- Takes oil from a steering gear's port, round a hook and into a hose.
- Datum: the port's shoulder. Below it is a 10.5 mm O-ring seat (lead-in from 11 mm), 3 mm deep, then a 9.3 mm bore. Above it is a thread with a 14.4 mm core. The O-ring is 8.5 x 1.2 mm.
- Centre line, ±1 mm: 79 mm, turn 113°, 66 mm, turn 75° (direction rotated 54° clockwise, seen along the oil's way), 47 mm to the tip. Radius 25 mm at most.
- A loose nut, 10.3 mm bore and 22.5 mm long, presses the tube onto the shoulder with 10.4 kN. Its flat nose spans 10.9 to 13.4 mm. It must stay captive, yet draw back 20 mm.
- Hose: 9.5 mm bore. A 7 mm band closed to 16.3 mm lies 6 to 13 mm from the tip.
- A cap with a 14 mm seat covers the port end.
- 17.2 bar; passage 6.5 mm; road salt.
- Yearly need: 20,000.

One zinc-coated S235 tube, 10 x 0.7 mm, does every job, with no joint to leak. It is CNC bent twice at a 20 mm radius.

The port end is formed after the nut is on. The wall folds into a 14 mm flange, 1.4 mm thick, which passes the 14.4 mm core, fits the cap and traps the nut. On the shoulder it bears on 46 mm², so 10.4 kN gives 226 MPa. That is just under the steel's 235, and needs a test.

The 8.7 mm pilot stretches the O-ring by 2.4% and squeezes its cord by 0.3 mm in the seat. The 9.2 mm lip keeps the ring on and centres the tube in the 9.3 mm bore. The pilot's own bore, 7.3 mm, is the narrowest place.

The straight leg is 53 mm long, so the nut slides about 27 mm before the hook stops it. At the other end, an 11.2 mm bead sits 1 mm clear of the band and locks the hose.

The model, in CadQuery:

```python
"""End tube. The origin is the hose end's tip, with Z into the tube; the port's shoulder meets the flange at the far end."""

import cadquery as cq

TUBE_D = 10  # stock size next to 3/8 inch
TUBE_WALL = 0.7
TUBE_BORE = TUBE_D - 2 * TUBE_WALL
BEAD_D, BEAD_L, BEAD_RAMP, BEAD_BACK = 11.2, 5, 2.5, 1  # hose bead
BEAD_TIP_D = 9.2  # nosed in to enter the hose's bore
BEAD_END = BEAD_L + 2
FLANGE_D, FLANGE_T = 14, 2 * TUBE_WALL  # a fold of the wall, coined flat for the nut's nose; it passes the port thread's 14.4 core
FLANGE_CROWN, ROOT_R = 0.3, 0.3
CREASE = 0.2  # the fold's mouth in the bore
PILOT_D, PILOT_L = 8.7, 4.4  # stretches the O-ring by under 5 %
LIP_D, LIP_L, LIP_R = 9.2, 1.8, 0.3  # keeps the O-ring on, and centres the tube in the port's bore
PORT_END = PILOT_L + FLANGE_T + 2
BEND_R = 2 * TUBE_D
END_TUBE = [(32, 0, 75, BEND_R), (20, 54, 113, BEND_R)], 53


def shift(x=0, z=0):
    return cq.Location((x, 0, z))


def spin(axis, angle):
    return cq.Location((0, 0, 0), axis, angle)


def position(place):
    return cq.Vector(*place.toTuple()[0])


def route(rows, last):
    """The centre line of a route that leaves the origin along Z and first bends toward X, and the place of its far end."""
    place, edges = shift(), []
    for straight, turn, angle, radius in [*rows, (last, 0, 0, 0)]:
        if straight:
            edges.append(cq.Edge.makeLine(position(place), position(place * shift(z=straight))))
        place = place * shift(z=straight) * spin((0, 0, 1), turn)
        if angle:
            half, full = (place * shift(x=radius) * spin((0, 1, 0), a) * shift(x=-radius) for a in (angle / 2, angle))
            edges.append(cq.Edge.makeThreePointArc(position(place), position(half), position(full)))
            place = full
    return cq.Wire.assembleEdges(edges), place


def end_of(path):
    return route(*path)[1]


def back_from(place):
    """The place that looks back along the line."""
    return place * spin((1, 0, 0), 180)


def resized(path, start, end):
    """The route with its first and last straights longer by start and end."""
    (first, *rows), last = path
    return [(first[0] + start, *first[1:]), *rows], last + end


def swept(path, outside, bore):
    return cq.Workplane("XY").circle(outside / 2).circle(bore / 2).sweep(route(*path)[0])


def bead_end():
    """A tube's end with its hose bead, the tip at the origin: a long ramp to push on, a short one to hold."""
    outside = [(BEAD_TIP_D / 2, 0), (BEAD_D / 2, BEAD_RAMP), (BEAD_D / 2, BEAD_L - BEAD_BACK), (TUBE_D / 2, BEAD_L), (TUBE_D / 2, BEAD_END)]
    inside = [(r - TUBE_WALL, z) for r, z in reversed(outside)]
    wall = (
        cq.Sketch()
        .polygon([*outside, *inside, outside[0]])
        .vertices()
        .filter(lambda v: 0 < v.Y < BEAD_END)
        .fillet(TUBE_WALL / 2)
        .reset()
    )
    return cq.Workplane("XZ").placeSketch(wall).revolve(360, (0, 0, 0), (0, 1, 0))


def port_end():
    """A tube's end with lip, pilot and folded flange, the tip at the origin."""
    r, pilot, lip, land = TUBE_D / 2, PILOT_D / 2, LIP_D / 2, FLANGE_D / 2 - FLANGE_CROWN
    fold, back = PILOT_L + FLANGE_T / 2, PILOT_L + FLANGE_T
    near = cq.selectors.NearestToPointSelector
    wall = (
        cq.Sketch()
        .polygon([(lip, 0), (lip, LIP_L / 2), (pilot, LIP_L), (pilot, PILOT_L), (land, PILOT_L), (land, back), (r, back),
                  (r, PORT_END), (r - TUBE_WALL, PORT_END), (r - TUBE_WALL, fold + CREASE / 2), (r + ROOT_R, fold),
                  (pilot - TUBE_WALL, fold - CREASE / 2), (pilot - TUBE_WALL, LIP_L), (lip - TUBE_WALL, 0), (lip, 0)])
        .vertices()
        .filter(lambda v: v.X > pilot and v.Y < LIP_L)
        .fillet(LIP_R)
        .reset()
        .vertices(near((pilot, PILOT_L, 0)) + near((r, back, 0)))
        .fillet(ROOT_R)
        .reset()
        .vertices()
        .filter(lambda v: v.X < r and abs(v.Y - fold) < CREASE)
        .fillet(TUBE_WALL)
        .reset()
    )
    crown = (
        cq.Workplane("XZ")
        .moveTo(land, fold)
        .ellipseArc(FLANGE_CROWN, FLANGE_T / 2, -90, 90, startAtCurrent=False)
        .close()
        .revolve(360, (0, 0, 0), (0, 1, 0))
    )
    return cq.Workplane("XZ").placeSketch(wall).revolve(360, (0, 0, 0), (0, 1, 0)).union(crown)


path = END_TUBE
far_end = port_end()
far_length = PORT_END

twist = sum(turn for _, turn, _, _ in path[0])
far_place = back_from(end_of(path)) * spin((0, 0, 1), twist)
pipe = swept(resized(path, -BEAD_END, -far_length), TUBE_D, TUBE_BORE).translate((0, 0, BEAD_END))

result = bead_end().union(pipe).union(cq.Workplane(obj=far_end.val().moved(far_place)))
```
